Hub of a reel that feeds 4 mm welding wire. It turns on a fixed steel axle while the wire is drawn off, and the wire is live at arc voltage while the axle is not. Lengths count from the axle's collar.

- Axle: 24.8 mm in diameter; collar 45 mm across at 0; an end washer, 50 mm across, at 119.5 mm.
- Two steel flanges, 5 mm thick with 60 mm bores, have their inner faces at 7 and 112 mm. The inner one is held by M6 screws on a 74 mm circle at 15°, 135° and 255°.
- A brake stops the reel from running on: a spring, 32 mm across and 24 mm long as fitted, pushes from the end washer on a 44 x 4 mm washer, with about 85 N.
- Reel and wire weigh 33 kg.
- 40 a year.

One piece of nylon does three jobs here: bearing, insulator and brake seat. PA6 runs dry on the steel axle and separates the live flanges from it. The load is small: 324 N on 25 x 91.5 mm of bore is 0.14 MPa.

The body is 90 mm across, enough for M6 threads on the 74 mm circle. They are 18 mm deep, because nylon threads are weak. Spigots of 59 mm centre both flanges to within 0.5 mm, which is enough for a reel. PA6 grows by about 0.7% as it takes up moisture from room air: spigots of 59.6 mm would grow to 60.0 mm and stick in the flanges, but these grow only to 59.4 mm. The inner spigot is 7 mm long, so it stands 2 mm past its flange, and nylon, not steel, meets the collar. The outer one is 5 mm long and ends flush with its flange, whose 60 mm bore is wider than the end washer.

In the outer end a well, 45 mm wide and 25.5 mm deep, takes the washer and spring; its floor is 91.5 mm from the collar. The short outer spigot leaves 2.5 mm between hub and end washer, so that the spring alone sets the brake. With a spigot of 7 mm the gap would be 0.5 mm, and the hub, which grows by 0.8 mm in length, would bind on the end washer. Now 1.7 mm remains. Rubbing at collar and washer gives roughly 0.7 N m at a friction of 0.25.

All of it is round, so the hub is turned from rod and tapped in a jig.

The part in CadQuery (millimetres):

```python
"""Reel hub. Nylon: it is the reel's bearing, holds its brake spring, and insulates the wire from the axle. The inner flange is screwed to it."""

from math import cos, radians, sin
import cadquery as cq

PITCH = {3: 0.5, 4: 0.7, 5: 0.8, 6: 1, 8: 1.25, 10: 1.5, 12: 1.75, 16: 2, 20: 2.5}
TAP_DRILL = {3: 2.5, 4: 3.3, 5: 4.2, 6: 5, 8: 6.8, 10: 8.5, 12: 10.2, 16: 14, 20: 17.5}
REEL_THREAD = 18
REEL_W = 105
REEL_T = 5
REEL_SPOKE_ANGLE = 15
REEL_HUB_D = 90
REEL_SPIGOT = 60
REEL_HUB_PCD = 74
AXLE_D = 25
REEL_SPRING = (32, 3, 4, 34, 24)  # outside, wire, active coils, free and fitted length
BRAKE_WASHER = (25, 44, 4)
REEL_FLOAT = 2.5  # to the end washer; moist nylon takes 0.8 of it


def circle(diameter, count, start=0):
    turns = [radians(start + 360 * k / count) for k in range(count)]
    return [(diameter / 2 * cos(t), diameter / 2 * sin(t)) for t in turns]


def tapped(points, z, size, depth):
    """Blind threads upwards from z, drilled three pitches deeper."""
    plane = cq.Workplane("XY", origin=(0, 0, z)).pushPoints(points)
    thread = plane.circle(size / 2).extrude(depth)
    drill = plane.circle(TAP_DRILL[size] / 2).extrude(depth + 3 * PITCH[size])
    return thread.union(drill)


def turned(*profile):
    """Revolves points (diameter, z) about the z axis."""
    return (
        cq.Workplane("XZ")
        .polyline([(d / 2, z) for d, z in profile])
        .close()
        .revolve(360, (0, 0, 0), (0, 1, 0))
    )


HUB_SHOULDER = REEL_T + 2
HUB_L = HUB_SHOULDER + REEL_W + REEL_T  # the outer spigot ends flush with its flange
HUB_SCREWS = circle(REEL_HUB_PCD, 3, REEL_SPOKE_ANGLE)
HUB_WELL = BRAKE_WASHER[2] + REEL_SPRING[4] - REEL_FLOAT

spigot = REEL_SPIGOT - 1  # moist nylon grows by 0.4
hub = turned(
    (AXLE_D, 0),
    (spigot, 0),
    (spigot, HUB_SHOULDER),
    (REEL_HUB_D, HUB_SHOULDER),
    (REEL_HUB_D, HUB_L - REEL_T),
    (spigot, HUB_L - REEL_T),
    (spigot, HUB_L - 1),
    (spigot - 2, HUB_L),
    (AXLE_D, HUB_L),
)
well = cq.Workplane("XY", origin=(0, 0, HUB_L)).circle((BRAKE_WASHER[1] + 1) / 2).extrude(-HUB_WELL)
hub = hub.cut(well).cut(tapped(HUB_SCREWS, HUB_SHOULDER, 6, REEL_THREAD))

result = hub
```
